Four of these a year, two to a thigh, one on each side of the tube. Together they hold the knee drive of a walking leg behind the thigh.

Datum is the hip axis, on the tube's centreline; y is rearward, z up. The tube is 6061, 45 mm square, and runs from z = -20 to z = -340. The drive's pivot is at y = 120, z = -178, in a turned aluminium boss with a 26 mm spigot and a 32 mm shoulder that goes against the outer face. Between the two, at y = 44, z = -213, sits the hip drive's pin. Its 18 mm head has to go in and out from the side with everything assembled. The knee drive pushes or pulls 1,580 N at peak, roughly along the thigh, shared by both.

A flat plate on each side of the tube puts the load in line with the tube's side walls. I cut it by laser from 4 mm 6061-T6 and weld it on, lapping the tube by 18.5 mm over a height of 140 mm.

From there the outline tapers to a 20 mm radius round the pivot, following the bending moment. Each plate takes 790 N. The moment is 790 x 97.5 = 77 N m at the tube's rear face, where the plate is deepest: 77,000 / (4 x 140² / 6) = 6 MPa. Beside the window it comes to about 10 MPa.

That window is 28 mm across, centred on the hip drive's pin, and gives the 18 mm head 5 mm all round. The pivot hole is 26.2 mm, so the boss's spigot drops in and can be lined up with its mate before it is welded.

CAD program (OpenSCAD, mm):

```openscad
// Thigh bracket. Carries the knee actuator's trunnion; the hip actuator's pin goes in through its window.
// Drawn flat, with the hip axis at the origin: here x is rearward, y is up the thigh and z is the plate's thickness.

$fn = 96;

KNEE_TRUNNION = [120, -178];
HIP_PIN = [44, -213];
TUBE = 45;
HALF = TUBE / 2;
PLATE_T = 4;
EAR_R = 20;
WINDOW_D = 28;
BRACKET_LAP = 4;
BRACKET_TOP = -150;
BRACKET_FOOT = -290;
BRACKET_WAIST = [48, -250];
EAR_SPIGOT_D = 26;

top_corners = [[HALF + 10, BRACKET_TOP], [BRACKET_LAP, BRACKET_TOP]];
foot_corners = [[BRACKET_LAP, BRACKET_FOOT], [HALF + 4, BRACKET_FOOT]];

module outline() {
    // The strip that laps the tube
    polygon(concat(top_corners, foot_corners, [BRACKET_WAIST]));

    // The ear, out to the knee trunnion
    hull() {
        polygon(concat(top_corners, [BRACKET_WAIST]));
        translate(KNEE_TRUNNION) circle(r = EAR_R);
    }
}

linear_extrude(height = PLATE_T)
    difference() {
        outline();
        translate(HIP_PIN) circle(d = WINDOW_D);
        translate(KNEE_TRUNNION) circle(d = EAR_SPIGOT_D + 0.2);
    }
```
